A large removable cover of 1.2 mm aluminium 5052 closes the back of a screen housing. People lean on it, and it must not touch the display behind. Design the stiffener for it: four to a cover, 1,200 a year.

The datum is the cover's inner face.
- The housing's two uprights, on which the cover rests, are 708 mm apart, inside to inside. The stiffener lies between them and is joined permanently to the cover.
- The display's raised parts come to within 18 mm of the cover at the heights where the stiffeners go, and cables near the uprights, the innermost 104 mm in, to within 13 mm.
- Worst load: 250 N from outside, at mid-span over one stiffener.

One person lifts the cover off for service, so weight counts. The assembly is coated after joining. Dry, indoors.

Stiffness has to come from depth, yet whatever depth I use is lost as clearance. A hat section 11 mm deep leaves 7 mm to the display, and 2 mm to the cables nearer its ends, where it sags less than that.

The strip is laser-cut from the cover's own alloy and thickness, 5052 at 1.2 mm, so the two spot-weld well and coat together. The crown is about 60 mm wide. Two feet, 90 mm over all, lie flat on the cover for the welds.

Welded on, the rib and the skin under it act as one closed section, with a second moment of about 5,900 mm⁴. 250 N at the middle of 704 mm then sags 4.4 mm and gives about 56 MPa. The rib by itself, with under half of that stiffness, would sag past the 7 mm.

Its length of 704 mm leaves 2 mm at each upright for fitting.

CAD program (build123d, mm):

```python
"""Cover rib."""

from build123d import *

SLAB_W = 770
RAIL_W = 11
TUBE_W = 20
FRAME_X = SLAB_W / 2 - RAIL_W
INNER_X = FRAME_X - TUBE_W
COVER_T = 1.2
RIB_L = 2 * (INNER_X - 2)
RIB_W = 90
RIB_CROWN = 60
RIB_H = 11


def folded(plane, points, t, radius=None):
    """The section of a bent sheet: points on its middle line, the inside radius one thickness unless given."""
    with BuildSketch(plane) as section:
        with BuildLine():
            FilletPolyline(*points, radius=(radius or t) + t / 2)
        trace(line_width=t)
    return section.sketch


foot, crown, z = -COVER_T / 2, COVER_T / 2 - RIB_H, RIB_CROWN / 2
with BuildPart() as rib:
    extrude(folded(Plane.YZ, [(foot, -RIB_W / 2), (foot, -z), (crown, -z), (crown, z), (foot, z), (foot, RIB_W / 2)], COVER_T), amount=RIB_L / 2, both=True)

result = rib.part
```
